- A contrasting trim piece for the top of a toy drone's canopy. It marks the spine and must hide a 3 mm hole at (-14, 12).
- Datum: canopy centre, x to the tail, z up from the canopy's rim.
- The canopy's crown stands at z = 55 from x = -40 to -15, 50 at x = 15, 40 at x = 50, 26.5 at x = 80 and 17 at x = 92. Half widths at the rim are 49 to 50, 44, 32 and 21. Sections are superellipses of power 2.3. At x = -55 the crown is 51 high and the half width 44; ahead of that the dome rounds off to a tip at x = -101.
- Three 2.2 mm holes in the 1 mm canopy wall, at (-25, ±14.5) and (55, 0), locate it.
- Keep clear of a raised forehead on the centreline (half width 9 at x = -55, 6 at -30, 1.5 at 2) and of side ribs, whose inner edge is 21.5 mm out at x = -22.
- Loads: handling only. Outdoors, in sun.
- 30,000 a year.

The piece has to lie on a double-curved dome and pass round the raised forehead, so it is a fork. Two prongs run forward on either side of the ridge and join behind it into one tail. It reaches from x = -65 to 86.

It is moulded in ABS and painted light grey, for contrast and because bare ABS yellows and turns brittle in the sun. Its underside takes the canopy's own surface and its top lies 1.6 mm further out, so it sits without gaps and keeps an even wall. The parting follows the dome.

Three 2 mm pegs drop into the canopy's holes and reach 3 mm below its outer face. They place the crest while the cement sets. One prong covers the hole at (-14, 12).

The part in CadQuery (millimetres):

```python
"""Crest. The forked plate that stands proud along the spine."""

import math
import cadquery as cq

DRAFT = 1
DOME = [(-101, -44, 44, -18, 51, (2.3, 4), 0), (-40, -49, 49, -18, 55, (2.3, 4), 0), (-15, -50, 50, -18, 55, (2.3, 4), 0), (15, -49, 49, -18, 50, (2.3, 4), 0),
        (50, -44, 44, -18, 40, (2.3, 4), 0), (80, -32, 32, -17, 26.5, (2.3, 4), 0), (92, -21, 21, -12, 17, (2.3, 3), 0),
        (101, -11, 11, -6.5, 8, (2.3, 3), 0)]
BROW = 46
CREST_OUTER, CREST_INNER = [(-65, 15), (-25, 20), (37, 14), (70, 10), (86, 3)], [(18, 0.4), (-12, 6), (-40, 11.5), (-65, 14)]
CREST_THICK, CREST_PEGS = 1.6, [(-25, -14.5), (-25, 14.5), (55, 0)]
PEG = 2


def section(x, y0, y1, z0, z1, power, mid, slope):
    """The outline across X at x, above mid: y0 to y1 wide at height mid, up to z1. power: 2 an ellipse, 3 full, 6 nearly square. It leans in from mid by slope, the draft."""
    y, half, high = (y0 + y1) / 2, (y1 - y0) / 2, z1 - mid
    lean = min(slope * abs(high), 0.6 * half)
    turns = [k * math.pi / 400 for k in range(401)]
    rise = [abs(math.sin(t)) ** (2 / power) if 0 < k < 400 else 0 for k, t in enumerate(turns)]
    fine = [cq.Vector(x, y + (half - lean * r) * math.copysign(abs(math.cos(t)) ** (2 / power), math.cos(t)), mid + high * r) for t, r in zip(turns, rise)]
    run = [0]
    for a, b in zip(fine, fine[1:]):
        run.append(run[-1] + (b - a).Length)
    points = [fine[0]]
    for k in range(1, 12):
        s = run[-1] * k / 12
        i = sum(r <= s for r in run) - 1
        points.append(fine[i] + (fine[i + 1] - fine[i]) * ((s - run[i]) / (run[i + 1] - run[i])))
    points.append(fine[-1])
    ways = [cq.Vector(0, -lean, way * high).normalized() * (run[-1] / 12) for way in (1, -1)]
    arch = cq.Edge.makeSpline(points, tangents=ways, parameters=list(range(13)), scale=False)
    return cq.Wire.assembleEdges([arch, cq.Edge.makeLine(cq.Vector(x, y0, mid), cq.Vector(x, y1, mid))])


def rounded(s, depth):
    """Rows that close the end s over depth with a dome."""
    x, y0, y1, z0, z1, n, mid = s
    y, out = (y0 + y1) / 2, []
    for f in (0.12, 0.2, 0.3, 0.4, 0.5, 0.6, 0.7, 0.8, 0.87, 0.93, 0.97, 0.99, 1):
        out.append((x + depth * (1 - math.sqrt(1 - f * f)), y + (y0 - y) * f, y + (y1 - y) * f, mid + (z0 - mid) * f, mid + (z1 - mid) * f, n, mid))
    return out


def even(rows):
    """Rows at even steps, on curves that pass through the given ones and never overshoot them: a loft through uneven sections bulges."""
    flat = [(*r[:5], r[5][0], r[6]) for r in rows]
    steps = [math.hypot(b[0] - a[0], max(abs(v - u) for u, v in zip(a[1:5], b[1:5]))) for a, b in zip(flat, flat[1:])]
    rates = [[(v - u) / h for u, v in zip(a, b)] for a, b, h in zip(flat, flat[1:], steps)]
    slopes = [rates[0], *([2 * p * q / (p + q) if p * q > 0 else 0 for p, q in zip(a, b)] for a, b in zip(rates, rates[1:])), rates[-1]]
    out, count = [], min(max(round(sum(steps) / 15), 20), 40)
    for i in range(count):
        s, k = i * sum(steps) / (count - 1), 0
        while k < len(steps) - 1 and s > steps[k]:
            s, k = s - steps[k], k + 1
        t, h = s / steps[k], steps[k]
        out.append([(1 + 2 * t) * (1 - t) ** 2 * a + t * (1 - t) ** 2 * h * p + t * t * (3 - 2 * t) * b + t * t * (t - 1) * h * q for a, b, p, q in zip(flat[k], flat[k + 1], slopes[k], slopes[k + 1])])
    return out


def laid(rows, wall, depth):
    if wall:
        slope = lambda k, i: (rows[min(k + 1, len(rows) - 1)][i] - rows[max(k - 1, 0)][i]) / (rows[min(k + 1, len(rows) - 1)][0] - rows[max(k - 1, 0)][0])
        moved = [(r[0], *(r[i] + wall * math.hypot(1, slope(k, i)) * (1 if i % 2 else -1) for i in range(1, 5)), *r[5:]) for k, r in enumerate(rows)]
        first, last = moved[0], moved[-1]
        rows = [(first[0] + wall, *first[1:]), *moved[1:-1], (last[0] + 1, *last[1:])]
    return even(rounded(rows[0], depth - wall) + rows[1:])


def body(rows, wall=0.0, depth=BROW, draft=1.5):
    """The upper half of a smooth solid along X through rows (x, y0, y1, z0, z1, n, mid), closed over depth at its first end and cut square at the other.
    With wall: the room inside, which runs past the open end and reaches 1 past mid."""
    rows = [(*r[:6], r[6] - bool(wall)) for r in laid(rows, wall, depth)]
    near = [(rows[max(k - 1, 0)], rows[min(k + 1, len(rows) - 1)]) for k in range(len(rows))]
    steep = [min(math.hypot(1, max(abs(b[1] - a[1]), abs(b[2] - a[2])) / (b[0] - a[0])), 4) for a, b in near]
    return cq.Solid.makeLoft([section(*r, math.tan(math.radians(draft)) * s) for r, s in zip(rows, steep)])


def lean(height, draft=DRAFT):
    return abs(height) * math.tan(math.radians(draft))


def post(d, root, tip, at=(0, 0), draft=DRAFT):
    """A boss along z: d across at its tip, wider at its root."""
    way = cq.Vector(0, 0, math.copysign(1, tip - root))
    return cq.Solid.makeCone(d / 2 + lean(tip - root, draft), d / 2, abs(tip - root), cq.Vector(*at, root), way)


def height(solid, x, y):
    line = cq.Edge.makeLine(cq.Vector(x, y, 1), cq.Vector(x, y, 100))
    return max(v.Center().z for v in line.intersect(solid).Vertices())


def mirrored(spots):
    """These places across the centre plane, in reverse order."""
    return [(x, -y) for x, y in reversed(spots)]


dome = body(DOME)

crest = (
    cq.Workplane("XY", origin=(0, 0, 15))
    .moveTo(*CREST_OUTER[0])
    .spline(CREST_OUTER[1:], includeCurrent=True)
    .lineTo(CREST_OUTER[-1][0], -CREST_OUTER[-1][1])
    .spline(mirrored(CREST_OUTER)[1:], includeCurrent=True)
    .lineTo(CREST_INNER[-1][0], -CREST_INNER[-1][1])
    .spline(mirrored(CREST_INNER)[1:], includeCurrent=True)
    .lineTo(*CREST_INNER[0])
    .spline(CREST_INNER[1:], includeCurrent=True)
    .close()
    .extrude(50)
    .intersect(cq.Workplane(obj=body(DOME, -CREST_THICK)))
    .cut(cq.Workplane(obj=dome))
)
for at in CREST_PEGS:
    z = height(dome, *at)
    crest = crest.union(cq.Workplane(obj=post(PEG, z + 0.8, z - 3, at)))

result = crest
```
